- Insulates a mains power board from the earthed steel tray round it.
- x from the tray's plug end, y from its latch side, z from its underside.
- Tray inside: floor z 0.8, walls y 0.8 and 72.7, lips above z 37.4.
- Board: x 30.5–183, y 3.25–70.25, underside z 7; leads reach down to z 5.5.
- Standoffs, 4.2 across, at x/y 35/7.75, 35/65.75, 168/19, 179.5/65.75 and 105/41.3.
- A latch strip lies on the low-y wall out to y 1.6; where x is below 44 it swings inward, between z 12.4 and 27.5.
- Lid tabs hang inside both walls, 1.7 from the tray's outer faces, down to z 33.5.
- 400 V inside, flame class V-0, 200,000 a year.

The board's edge is 2.45 from the steel, too little to rely on air alone, so floor and both walls are covered by one folded sheet. It is polycarbonate film, V0, 0.4 thick, cut on a steel-rule die and creased hot.

The sides stand 1.9 in from the tray's outer faces. That clears the latch strip by 0.3 and the lid's tabs by 0.2, and still passes outside the board. They rise to z 36.5, 0.9 short of the lips.

The film is 153.3 long and covers the board up to its card edge. Five holes of 4.4 drop over the standoffs and locate it, so it needs no adhesive. On the latch side the wall is cut away above z 11.4 as far as x 46, because the strip swings through there.

The model, in CadQuery:

```python
"""Liner."""

import cadquery as cq

W = 73.5
H = 39
T = 0.8                              # sheet
LIP = 2.6
LATCH_Z = (12.4, 27.5)
LATCH_ROOT = 44
MOUNTS = ((35, 7.75), (35, 65.75), (168, 19), (179.5, 65.75), (105, 41.3))
FILM = 0.4
LINER_X, LINER_INSET, LINER_H = (29.7, 183), 1.9, 36.5


def block(xs, ys, zs):
    return cq.Workplane("XY", origin=(xs[0], ys[0], zs[0])).box(
        xs[1] - xs[0], ys[1] - ys[0], zs[1] - zs[0], centered=False
    )


def trough(inset, floor, radius):
    """Block along the liner's length, with its two long bottom edges rounded."""
    return block(LINER_X, (inset, W - inset), (floor, LINER_H)).edges("|X and <Z").fillet(radius)


liner = trough(LINER_INSET, T, 2 * FILM).cut(trough(LINER_INSET + FILM, T + FILM, FILM))
liner = liner.cut(block((LINER_X[0], LATCH_ROOT + 2), (0, LIP), (LATCH_Z[0] - 1, H)))   # room for the latch
liner = liner.cut(cq.Workplane("XY", origin=(0, 0, T)).pushPoints(MOUNTS).circle(2.2).extrude(FILM))

result = liner
```
